A soft gripper fingertip needs a stiff plate inside it that takes its fixing screws and spreads a 40 N grip. Heights count from the finger's knuckle axis. Two M2 screws come through the finger at 17 and 26 mm and stand 2.7 mm out of its flat face. The soft body is moulded round the plate: it is 20.2 mm wide, runs from 6.6 mm to a round end at 36.4 mm centred at 26.3 mm, and its gripping face lies 4.5 mm from the finger. The fingertip can also be fitted to the finger's other face, where a bend rises below 8.7 mm. It works indoors among dust, and 2,000 plates are used a year.

The screws set the thickness: they stand 2.7 mm out, so a 3 mm plate uses all of their thread, about six turns of M2 after the screw's chamfer, and keeps their ends out of the soft body. That leaves 1.5 mm of soft material over the gripping face.

I cut the plate from 304 stainless sheet by laser, then drill and tap it in a jig. It needs no coating against rust, and a flat outline needs no forming tool.

The plate is 15 mm wide with a round end concentric with the fingertip's, so 2.6 mm of soft edge surrounds it there. It starts at 9 mm, just above the finger's bend, and so lies flat on either face. The two lower corners have a 1.5 mm radius.

CAD program (build123d, mm):

```python
"""Fingertip core. Y is the height above the knuckle axis; the plate meets the finger at X = -5, and its gripping side looks to -X."""

from build123d import *

DOWN = (Align.CENTER, Align.CENTER, Align.MAX)
LEAD = 0.3  # lead-in chamfer of bores and threads
EYE_R = 5
CARRIER_W = 11.6
FINGER_L = 32.1
TIP_SCREWS = (17, 26)
CORE_W, CORE_T, CORE_FROM = 15, 3, 9
GRIP_FACE, TIP_CENTRE = -EYE_R, FINGER_L - CARRIER_W / 2


def bore(face, points, d, depth, lead=LEAD):
    """Flat-bottomed holes with a lead-in, sunk into the piece that is being built."""
    with Locations(face), Locations(*points):
        if lead:
            CounterSinkHole(d / 2, d / 2 + lead, depth, 90)
        else:
            Cylinder(d / 2, depth, align=DOWN, mode=Mode.SUBTRACT)


def finger_outline(width, start):
    """A round-ended strip along the finger, in Y and Z."""
    with BuildSketch() as outline:
        with Locations((TIP_CENTRE, 0)):
            Circle(width / 2)
            Rectangle(TIP_CENTRE - start, width, align=(Align.MAX, Align.CENTER))
    return outline.sketch


def core_outline():
    with BuildSketch() as outline:
        add(finger_outline(CORE_W, CORE_FROM))
        fillet(outline.vertices().group_by(Axis.X)[0], 1.5)
    return outline.sketch


with BuildPart() as core:
    extrude(Plane.YZ.offset(GRIP_FACE) * core_outline(), -CORE_T)
    bore(Plane.YZ.offset(GRIP_FACE), [(y, 0) for y in TIP_SCREWS], 2, CORE_T, 0)

result = core.part
```
